- A server lifter's table slides 175 mm to either side of centre. This part gives its lock something to hold on to, at steps of about 25 mm.
- Datum: centre plane y = 0; z = 0 at the top of the fixed beam behind the part.
- Beam: front face 25.4 mm high, 388 mm long between two arms, with M5 threads at y = ±164, z = -12.7.
- Lock blade: 6.35 mm thick, moves with the table and crosses the beam's front face. Locked, its lower edge is at z = 7.1; released, it tilts up, by 8.2 mm at the beam's face and 7.4 mm at 5 mm in front of it.
- Two guides beside the blade pass 6.7 mm in front of the beam's face, down to z = 6.
- Load: a 175 kg server dragged off the table at a friction of 0.3 pushes the blade sideways with 515 N.
- It must be replaceable when worn.
- 300 a year.

A flat strip screwed to the beam is the simplest thing that can be changed when worn. It is laser cut from 4.76 mm S235, which leaves 2 mm to the passing guides, and then powder coated.

Fifteen notches at 25 mm cover the whole 350 mm of travel. Each is 7.15 mm wide, so the blade has 0.8 mm of play and drops in easily. The blade goes in 5.5 mm deep and stops 1 mm above the notch's floor; when released it clears the strip's top by 1.9 mm at the front face, where it rises least.

The 515 N push bears on 5.5 x 4.76 mm, about 20 MPa, and the 17.9 mm wide teeth hardly bend. The strip is 384 mm long, 2 mm short of each arm. Its 5.8 mm screw holes let the fitter set the middle notch to the table's centre.

The model, in FreeCAD:

```python
"""Notched strip.

z = 0 here lies 33.11 mm above the brief's datum: the beam's top is at z = BED_Z. The beam's front face is at x = 0.
"""

import FreeCAD as App
import Part
from FreeCAD import Vector

MEDIUM = 4.76
PLATE = 6.35
SIDES = (-1, 1)  # near, far
SHIFT = 175
SLIDE_H = 22
STRIP_Z = -MEDIUM - PLATE
BED_Z = STRIP_Z - SLIDE_H
FRONT_BEAM_H = 25.4
ARM_Y = 240
ARM_W = 46
NOTCH_Z = -26
STRIP_SCREW = (164, BED_Z - FRONT_BEAM_H / 2)
NOTCH_W = PLATE + 0.8
NOTCH_PITCH = 25

low, top = BED_Z - FRONT_BEAM_H, NOTCH_Z + 5.5

notches = [
    Part.makeBox(MEDIUM, NOTCH_W, 10, Vector(-MEDIUM, y - NOTCH_W / 2, NOTCH_Z - 1))
    for y in range(-SHIFT, SHIFT + 1, NOTCH_PITCH)
]
holes = [
    Part.makeCylinder(5.8 / 2, MEDIUM, Vector(-MEDIUM, s * STRIP_SCREW[0], STRIP_SCREW[1]), Vector(1, 0, 0))
    for s in SIDES
]
length = 2 * (ARM_Y - ARM_W) - 4
strip = Part.makeBox(MEDIUM, length, top - low, Vector(-MEDIUM, -length / 2, low))
strip = strip.makeFillet(2, [e for e in strip.Edges if e.BoundBox.XLength > MEDIUM / 2])
strip = strip.cut(notches + holes)

result = strip
Part.show(result)
```
